The steel cutting unit of a baby nail clipper needs a body worn on the forefinger. Measure x back from the unit's tips, z up from its flat front underside.

1. The unit is 10 mm wide to x = 14, and 9 mm at its end, x = 48. Its underside climbs from z = 0 at x = 10.5 to 2.5 at x = 34. The tail behind is 2 mm thick, falls 1 degree, and has a slot 5 mm wide at x = 44 to 46.
2. The underside springs down at x = 10.5 with 5 to 10 N.
3. A 5 mm head hangs 0.9 mm below at x = 6.5. Above it a lever, 9.8 mm wide, swings its nose in a 10.6 mm circle and folds back to x = 45.2, staying above z = 6.2 from x = 17.5 on.
4. Stop the pressed lever at x = 23, z = 6.1, against 52 N.
5. Take a forefinger 20 x 15 mm; rest the body's rear on the other fingers.
6. Release the unit forwards at 8 to 25 N. Close the jaws' sides.
7. Damp use; 300,000 a year.

The body must grip the steel, yet release it by hand, so I mould it in ABS as one piece with its own spring catch. A tongue 9 mm long and 4.6 mm wide carries the catch into the tail's slot. The catch's top is 8.2 mm from the tongue's root, so lifting over it strains the tongue by about 1.5 x 1.3 x 0.7 / 8.2², or 2 %, which ABS still takes repeatedly.

The pocket leaves 0.1 mm at each side of the tail. Its floor meets the underside at x = 10.5, so the unit's own spring takes up the play in height. In front the floor drops to clear the head.

A roof, 1.5 to 2 mm thick, holds the tail down, lies just clear of the folded lever and stops the pressed one. Its front edge is bevelled on both faces to lead the tail under and the lever over.

The oval ring is 22 x 17.4 mm inside. A hollow behind it avoids a thick, sinking corner. Pocket and hollow open at opposite ends, so two slides can form them.

CAD program (FreeCAD, mm):

```python
"""Holder. x is as in the brief; z starts at the ring's underside, so the unit's flat front underside lies at z = 20.9."""

import FreeCAD as App
import Part
from FreeCAD import Vector
from math import cos, radians, sin, tan

HOLDER_TOP, HOLDER_W, NOSE_R = 27.5, 17.8, 4
BORE_A, BORE_B, RING_WALL, RING_W = 11, 8.7, 2.4, 10.4  # A and B: half axes of the oval finger hole
RING_END, THROAT_R = -12, 7  # the ring runs out into the throat at this angle
WAIST_Z, SHOULDER_Z, WAIST_R, SHOULDER_R = 12.5, 19.2, 12, 7
BELLY_Z, BELLY_RISE = 21.4, 3
PADDLE_X, PADDLE_R, PADDLE_BLEND = 50, 12, 15
SWEEP_X, SWEEP, SWEEP_R = 48, 1.5, 300  # the paddle curves up toward its rear end
EDGE_R, BORE_EDGE_R, DRAFT, SLIDE_DRAFT = 1, 0.6, 1.1, 0.55
CHANNEL_W, MOUTH_Z, MOUTH_L = 11, 18.9, 5.5  # the cheeks' inner edges are sharp
ROOF_X, SEAT_X, SEAT_Z = 17.5, 44, 27
BROW_Z, BROW_H, BROW_L = 26.15, 0.5, 1.2  # the roof's front edge; its bevels lead the tail under it and the lever over it
SIDE_PLAY, FLOOR_RELIEF = 0.1, 0.4  # room for the leaves to slide in the pocket and to bow in it
TONGUE_L, TONGUE_W, SLIT = 9, 4.6, 1  # spring tongue in the pocket's floor
CATCH_W, CATCH_H, CATCH_LEAD, CATCH_BACK = 2.8, 0.6, 30, 45  # its catch, with an easy ramp in and a steep one out
CORE_X, CORE_Z, CORE_H, CORE_W, CORE_LEAN, CORE_R = 23, 15.2, 5, 11, 60, 1.2  # hollow behind the ring
LEAF_T, LEAF_W, LEAF_TOP = 1, 10, 25.5
GAP = 0.2
LIP_H = 2.2
LEAF_L, TAIL_W, TAIL_R, TAPER_X, TAIL_TOP, TAIL_FALL = 48, 9, 1.5, 14, 25.4, 1
CRANK_X = 10.5
ROOT_X = 34
NUGGET_D = 5
EYE_L = 2
RING_A, RING_B, HOLDER_L = BORE_A + RING_WALL, BORE_B + RING_WALL, PADDLE_X + PADDLE_R
UPPER_EDGE_Z = LEAF_TOP - LIP_H
LOWER_EDGE_Z = UPPER_EDGE_Z - GAP
LEAF_BOTTOM = LOWER_EDGE_Z - LIP_H
TAIL_BOTTOM = TAIL_TOP - 2 * LEAF_T
CRANK, TAIL_END, EYE_X = TAIL_BOTTOM - LEAF_BOTTOM, LEAF_L + 1, ROOT_X + 2 * NUGGET_D + EYE_L / 2
TONGUE_END = EYE_X + EYE_L / 2
TONGUE_X = TONGUE_END - TONGUE_L


def slope(angle):
    return tan(radians(angle))


def tail_fall(x):
    return (x - ROOT_X) * slope(TAIL_FALL)


def floor_z(x):
    """The rear of the pocket's floor, which carries the tail's end."""
    return TAIL_BOTTOM - tail_fall(LEAF_L) + (x - LEAF_L) * slope(SLIDE_DRAFT)


def roof_z(x):
    """The roof's underside, which holds the leaves down at their root."""
    return TAIL_TOP - (x - ROOT_X) * slope(SLIDE_DRAFT)


def round_corners(corners):
    """The edges of a closed outline, from its corners and their radii; the last edge leads back to the first corner."""
    pieces = []
    for i, (corner, radius) in enumerate(corners):
        back = (corners[i - 1][0] - corner).normalize()
        ahead = (corners[(i + 1) % len(corners)][0] - corner).normalize()
        if radius:
            half = back.getAngle(ahead) / 2
            start = corner + back * (radius / tan(half))
            end = corner + ahead * (radius / tan(half))
            middle = corner + (back + ahead).normalize() * (radius / sin(half) - radius)
            pieces.append((start, [Part.Arc(start, middle, end).toShape()], end))
        else:
            pieces.append((corner, [], corner))
    edges = []
    for i, (start, arc, end) in enumerate(pieces):
        following = pieces[(i + 1) % len(pieces)][0]
        edges += arc + [Part.LineSegment(end, following).toShape()]
    return edges


def border(faces):
    """The edges round a patch of faces."""
    edges = [edge for face in faces for edge in face.Edges]
    return [edge for edge in edges if sum(edge.isSame(other) for other in edges) == 1]


def oval(a, b, y):
    """An ellipse round the finger hole's axis."""
    centre = Vector(RING_A, y, RING_B)
    return Part.Ellipse(centre + Vector(a, 0, 0), centre + Vector(0, 0, b), centre)


def upright(edges):
    """The prism that stands on this outline."""
    return Part.Face(Part.Wire(edges)).extrude(Vector(0, 0, 2 * HOLDER_TOP))


def leaf_plan(margin=0.0):
    end, front, tail = LEAF_L + margin, LEAF_W / 2 + margin, TAIL_W / 2 + margin
    corners = [
        (-1, -front, 0),
        (TAPER_X, -front, 0),
        (end, -tail, TAIL_R + margin),
        (end, tail, TAIL_R + margin),
        (TAPER_X, front, 0),
        (-1, front, 0),
    ]
    return upright(round_corners([(Vector(x, y, 0), radius) for x, y, radius in corners]))


def holder_side(y):
    """Ring, throat, belly and back of the holder from the side, less the draft at this distance from the middle."""
    inset = y * slope(DRAFT)
    end, top = HOLDER_L + 2, HOLDER_TOP - inset
    a, b, angle = RING_A - inset, RING_B - inset, radians(RING_END)
    run = (BELLY_Z + inset - RING_B - b * sin(angle)) / (b * cos(angle))
    throat = (RING_A + a * cos(angle) - a * sin(angle) * run, BELLY_Z + inset)
    belly = throat[1] + (SWEEP_X - throat[0]) * slope(BELLY_RISE)
    corners = [
        (RING_A + a * cos(angle), RING_B + b * sin(angle), 0),
        (throat[0], throat[1], THROAT_R + inset),
        (SWEEP_X, belly, SWEEP_R),
        (end, belly + (end - SWEEP_X) * slope(BELLY_RISE + SWEEP), 0),
        (end, top + (end - SWEEP_X) * slope(SWEEP), 0),
        (SWEEP_X, top, SWEEP_R),
        (inset, top, NOSE_R - inset),
        (inset, RING_B, 0),
    ]
    ring = oval(a, b, -y).toShape(radians(180), radians(360 + RING_END))
    outline = round_corners([(Vector(x, -y, z), radius) for x, z, radius in corners])
    return Part.Wire([ring] + outline[:-1])


def holder_plan():
    """Straight flanks that swell into the paddle."""
    paddle = Part.makeCylinder(PADDLE_R, 2 * HOLDER_TOP, Vector(PADDLE_X, 0, -1))
    paddle = paddle.rotated(Vector(PADDLE_X, 0, 0), Vector(0, 0, 1), 180)
    flanks = Part.makeBox(2 * PADDLE_X, HOLDER_W, 2 * HOLDER_TOP, Vector(-PADDLE_X, -HOLDER_W / 2, -1))
    plan = flanks.fuse(paddle).removeSplitter()
    corners = [edge for edge in plan.Edges if edge.BoundBox.ZLength > HOLDER_TOP and edge.CenterOfMass.x > 0]
    return plan.makeFillet(PADDLE_BLEND, corners)


def holder_body():
    """The holder's outside, drafted both ways from its middle plane."""
    body = Part.makeLoft([holder_side(0), holder_side(HOLDER_W)], True, True)
    body = body.common(holder_plan())

    # the ring is narrower than the nose
    corners = [
        (-HOLDER_W, -1, 0),
        (-RING_W / 2, -1, 0),
        (-RING_W / 2, WAIST_Z, WAIST_R),
        (-HOLDER_W / 2, SHOULDER_Z, SHOULDER_R),
        (-HOLDER_W / 2, BELLY_Z, 0),
        (-HOLDER_W, BELLY_Z, 0),
    ]
    front = Part.Wire(round_corners([(Vector(-PADDLE_X, y, z), radius) for y, z, radius in corners]))
    body = body.cut(Part.Face(front).extrude(Vector(2 * PADDLE_X, 0, 0))).removeSplitter()
    flank = []
    for face in body.Faces:
        u0, u1, v0, v1 = face.ParameterRange
        if face.CenterOfMass.y < -1 and abs(face.normalAt((u0 + u1) / 2, (v0 + v1) / 2).y) > 0.1:
            flank.append(face)
    body = body.makeFillet(EDGE_R, [edge for edge in border(flank) if edge.CenterOfMass.y < -1])

    # finger hole
    flare = HOLDER_W * slope(DRAFT)
    bore = Part.makeLoft(
        [
            Part.Wire(oval(BORE_A, BORE_B, 0).toShape()),
            Part.Wire(oval(BORE_A + flare, BORE_B + flare, -HOLDER_W).toShape()),
        ],
        True,
        True,
    )
    body = body.cut(bore)
    middle = Vector(RING_A, -RING_W / 4, RING_B)
    wall = min(body.Faces, key=lambda face: (face.CenterOfMass - middle).Length)
    body = body.makeFillet(BORE_EDGE_R, [edge for edge in wall.Edges if edge.BoundBox.YMax < -1])
    return body.fuse(body.mirror(Vector(0, 0, 0), Vector(0, 1, 0))).removeSplitter()


def channel_plan(start_x, centre_x):
    """The channel between the cheeks, narrowing to a round end."""
    start, end = (CHANNEL_W / 2 - x * slope(SLIDE_DRAFT) for x in (start_x, centre_x))
    tip = Vector(centre_x + end * slope(45 - SLIDE_DRAFT / 2), 0, 0)
    left, right = Vector(centre_x, end, 0), Vector(centre_x, -end, 0)
    sides = Part.makePolygon([left, Vector(start_x, start, 0), Vector(start_x, -start, 0), right])
    return upright(sides.Edges + [Part.Arc(right, tip, left).toShape()])


def room(side, plan):
    """What lies inside both a side view and a plan."""
    outline = Part.makePolygon([Vector(x, CHANNEL_W, z) for x, z in side + side[:1]])
    return Part.Face(outline).extrude(Vector(0, -2 * CHANNEL_W, 0)).common(plan)


def strip_plan(start_x, end_x, width):
    """A strip of this width at its start, which widens from there by the slide's draft."""
    start, end = width / 2, width / 2 + abs(end_x - start_x) * slope(SLIDE_DRAFT)
    points = [(start_x, -start), (end_x, -end), (end_x, end), (start_x, start), (start_x, -start)]
    return upright(Part.makePolygon([Vector(x, y, 0) for x, y in points]).Edges)


def brow_bevel(edge_z, face_z, plan):
    """A bevel along the roof's round front edge."""
    r = CHANNEL_W / 2 - ROOF_X * slope(SLIDE_DRAFT) - SIDE_PLAY
    points = [(0, edge_z), (r, edge_z), (r + BROW_L, face_z), (0, face_z), (0, edge_z)]
    section = Part.Face(Part.makePolygon([Vector(ROOF_X - x, 0, z) for x, z in points]))
    return section.revolve(Vector(ROOF_X, 0, 0), Vector(0, 0, 1), 360).common(plan)


def catch_side(foot_x, angle, end_x):
    """From the side: a ramp that rises from the floor to the catch's top, and runs on at that height."""
    height = TAIL_BOTTOM - tail_fall(EYE_X) + CATCH_H - floor_z(EYE_X)
    return [(x, floor_z(x) + z) for x, z in ((foot_x, 0), (end_x, 0), (end_x, height), (foot_x + height / slope(angle), height))]


def holder_pocket(reach=1):
    """Room for the clipper and seat for the stowed lever; both open to the front.
    The lower leaf springs against the floor at its crank, and so cocks the tail between roof and floor without play."""
    draft, end, sky, middle = slope(SLIDE_DRAFT), SEAT_X + CHANNEL_W, HOLDER_TOP + reach, (CRANK_X + ROOT_X) / 2
    floor = [(-reach, MOUTH_Z - reach * draft), (MOUTH_L, MOUTH_Z + MOUTH_L * draft), (CRANK_X, LEAF_BOTTOM),
             (middle, LEAF_BOTTOM + CRANK / 2 - FLOOR_RELIEF), *[(x, floor_z(x)) for x in (ROOT_X, TAIL_END)]]
    roof = [(x, roof_z(x)) for x in (TAIL_END, -reach)]
    seat = [(ROOF_X, SEAT_Z), (end, SEAT_Z + (end - ROOF_X) * draft), (end, sky), (ROOF_X, sky)]
    pocket = room(floor + [(TAIL_END, sky), (-reach, sky)], channel_plan(-reach, ROOF_X))
    pocket = pocket.fuse(room(seat, channel_plan(-reach, SEAT_X)))
    pocket = pocket.fuse(room(floor + roof, leaf_plan(SIDE_PLAY)))  # sleeve round the leaves
    pocket = pocket.fuse(brow_bevel(BROW_Z, roof_z(ROOT_X), leaf_plan(SIDE_PLAY)))
    pocket = pocket.fuse(brow_bevel(BROW_Z + BROW_H, SEAT_Z + 0.1, channel_plan(-reach, SEAT_X)))
    return pocket.cut(room(catch_side(TONGUE_END - EYE_L, CATCH_LEAD, TAIL_END), strip_plan(ROOT_X, TAIL_END, CATCH_W)))


def tongue_relief(reach=HOLDER_L + 1):
    """Slits that free the tongue, and the steep back of its catch; they run out under the paddle."""
    side = [(TONGUE_X, BELLY_Z - 2), (reach, BELLY_Z - 2), (reach, floor_z(reach)), (TONGUE_X, floor_z(TONGUE_X))]
    slits = strip_plan(TONGUE_X, reach, TONGUE_W + 2 * SLIT).cut(strip_plan(TONGUE_END, TONGUE_X, TONGUE_W))
    back = room(catch_side(TONGUE_END, -CATCH_BACK, reach), strip_plan(ROOT_X, reach, CATCH_W))
    return room(side, slits).fuse(back)


def core_section(x):
    """The hollow's rounded trapezoid, which grows toward the rear by the draft."""
    grow = (x - CORE_X) * slope(DRAFT)
    low, high = CORE_Z - grow, CORE_Z + CORE_H + grow
    bottom, top = (
        CORE_W / 2 + (z - CORE_Z - CORE_H) / slope(CORE_LEAN) + grow / sin(radians(CORE_LEAN)) for z in (low, high)
    )
    points = [(-bottom, low), (bottom, low), (top, high), (-top, high)]
    return Part.Wire(round_corners([(Vector(x, y, z), CORE_R + grow) for y, z in points]))


def throat_core():
    """Hollow that evens out the wall behind the ring, open to the rear."""
    ring = Part.Face(Part.Wire(oval(RING_A, RING_B, HOLDER_W).toShape())).extrude(Vector(0, -2 * HOLDER_W, 0))
    return Part.makeLoft([core_section(CORE_X), core_section(ROOT_X)], True, True).cut(ring)


def cored_body():
    """The holder's outside with its hollow, whose rim is rounded for the finger that lies there."""
    rim = App.BoundBox(2 * RING_A, -CORE_W / 2, CORE_Z - 1, ROOT_X, CORE_W / 2, CORE_Z + CORE_H + 1)
    body = holder_body().cut(throat_core())
    return body.makeFillet(BORE_EDGE_R, [edge for edge in body.Edges if rim.isInside(edge.BoundBox)])


result = cored_body().cut(holder_pocket()).cut(tongue_relief()).removeSplitter()
Part.show(result)
```
